Air tubes and a cable enter a robot's forearm through a thin standing steel liner, which passes through a turning gear. This part steadies the liner's rear end and shuts the gear case behind the gear. Distances are backward from the case's rear face.
- Case: Ø37 hole with a sealed bearing 1 mm inside it; M3 threads 26 mm to either side of the axis.
- Gear hub: Ø30, turning at up to 400 rpm, ending at 6 mm.
- Liner: 15 mm outside, 14 mm inside, ending at 15 mm. It is fixed only at its far end, about half a metre away.
- Two motors stand above and below, their flat sides 19 mm from the axis.
- Five 4 mm lines go in here and shift as the wrist moves; nothing may chafe them.
- Soft grease (NLGI 1) must stay in the case.
- One per arm, 300 a year.

The loads are slight and the shape is a stepped funnel with two ears, so I print it in PA12 powder and tumble it smooth for the lines.

The front is a cup of Ø36.8 that enters the case by 0.8 mm, just short of the bearing. Its diameter leaves 0.6 mm to each motor, so the ears for the M3 screws can only point sideways, between them. Only the ears touch the case's face, so a thin bead of liquid gasket round the cup's rim closes the 0.1 mm gap in the case's hole. The cup's 32 mm bore clears the turning hub by 1 mm, and its floor stands 1.5 mm behind the hub's end.

Behind the floor a 15.2 mm socket takes the liner. The gap is 0.1 mm all round over 7 mm of length, which centres the liner and holds back what grease gets past the bearing. The socket ends in a 13.4 mm throat, narrower than the liner's bore, so the lines never touch the cut steel edge. The mouth is rounded by 4 mm where they come in.

Powder printing holds only about ±0.3 mm, too coarse for the two 0.1 mm gaps and for the 0.2 mm that keeps the rim off the bearing. So the socket and the 0.8 mm of rim that enters the case are printed with 0.5 mm to spare on the wall, and turned to 15.2 and 36.8 mm in one clamping after the tumbling. The rim is also printed 0.5 mm too long, and its end is faced in the same clamping until it stands 0.8 mm proud of the ears.

The part in FreeCAD (millimetres):

```python
"""Liner cap. z runs forward along the forearm, and the case's rear face is z = 72."""

import FreeCAD as App
import Part
from FreeCAD import Vector

LEAD_IN = 0.5
CLEARANCE = {3: 3.4, 4: 4.5, 5: 5.5, 6: 6.6, 8: 9}


def half_section(points):
    """A face in the xz plane through (radius, z) points."""
    return Part.Face(Part.makePolygon([Vector(r, 0, z) for r, z in [*points, points[0]]]))


CASE_Z0 = 72
LINER_D = 15
LINER_BORE = 14
LINER_Z0 = 57
LINER_CAP_D, LINER_CAP_BORE, LINER_CAP_FLOOR, LINER_CAP_EAR, LINER_MOUTH_Z = 37, 32, (62, 64.5), (10, 3.5), 50  # it centres the liner, and closes the gear case behind the turning gear
LINER_CAP_SCREWS = [(26, 0), (-26, 0)]

(back, floor), (ear_w, ear_t), throat = LINER_CAP_FLOOR, LINER_CAP_EAR, LINER_BORE / 2 - 0.3
edge = 0.3
front = CASE_Z0 + 0.8
neck_r = (LINER_D + 9) / 2
rim_r = (LINER_CAP_D - 0.2) / 2
seat_r = (LINER_D + 0.2) / 2
bore_r = LINER_CAP_BORE / 2

outer = [
    (neck_r - edge, LINER_MOUTH_Z),
    (neck_r, LINER_MOUTH_Z + edge),
    (neck_r, back),
    (rim_r - edge, back),
    (rim_r, back + edge),
    (rim_r, front - edge),
    (rim_r - edge, front),
]
inner = [
    (throat, LINER_MOUTH_Z),
    (throat, LINER_Z0 - 1),
    (seat_r, LINER_Z0 - 1 + LEAD_IN),
    (seat_r, floor - LEAD_IN),
    (seat_r + LEAD_IN, floor),
    (bore_r, floor),
    (bore_r, front - LEAD_IN),
    (bore_r + LEAD_IN, front),
]
liner_cap = half_section([*outer, *inner[::-1]]).revolve(Vector(0, 0, 0), Vector(0, 0, 1), 360)

mouth = [e for e in liner_cap.Edges
         if isinstance(e.Curve, Part.Circle)
         and abs(e.Curve.Radius - throat) < 0.01
         and abs(e.Curve.Center.z - LINER_MOUTH_Z) < 0.01]
liner_cap = liner_cap.makeFillet(4, mouth)

x, r, z = LINER_CAP_SCREWS[0][0], ear_w / 2, CASE_Z0 - ear_t
slot = Part.Wire([
    Part.LineSegment(Vector(-x, -r, z), Vector(x, -r, z)).toShape(),
    Part.Arc(Vector(x, -r, z), Vector(x + r, 0, z), Vector(x, r, z)).toShape(),
    Part.LineSegment(Vector(x, r, z), Vector(-x, r, z)).toShape(),
    Part.Arc(Vector(-x, r, z), Vector(-x - r, 0, z), Vector(-x, -r, z)).toShape(),
])
ears = Part.Face(slot).extrude(Vector(0, 0, ear_t))
ears = ears.cut(Part.makeCylinder(bore_r + 1, ear_t + 2, Vector(0, 0, z - 1)))
liner_cap = liner_cap.fuse(ears).removeSplitter()

for sx, sy in LINER_CAP_SCREWS:
    liner_cap = liner_cap.cut(Part.makeCylinder(CLEARANCE[3] / 2, ear_t + 2, Vector(sx, sy, z - 1)))

result = liner_cap
Part.show(result)
```
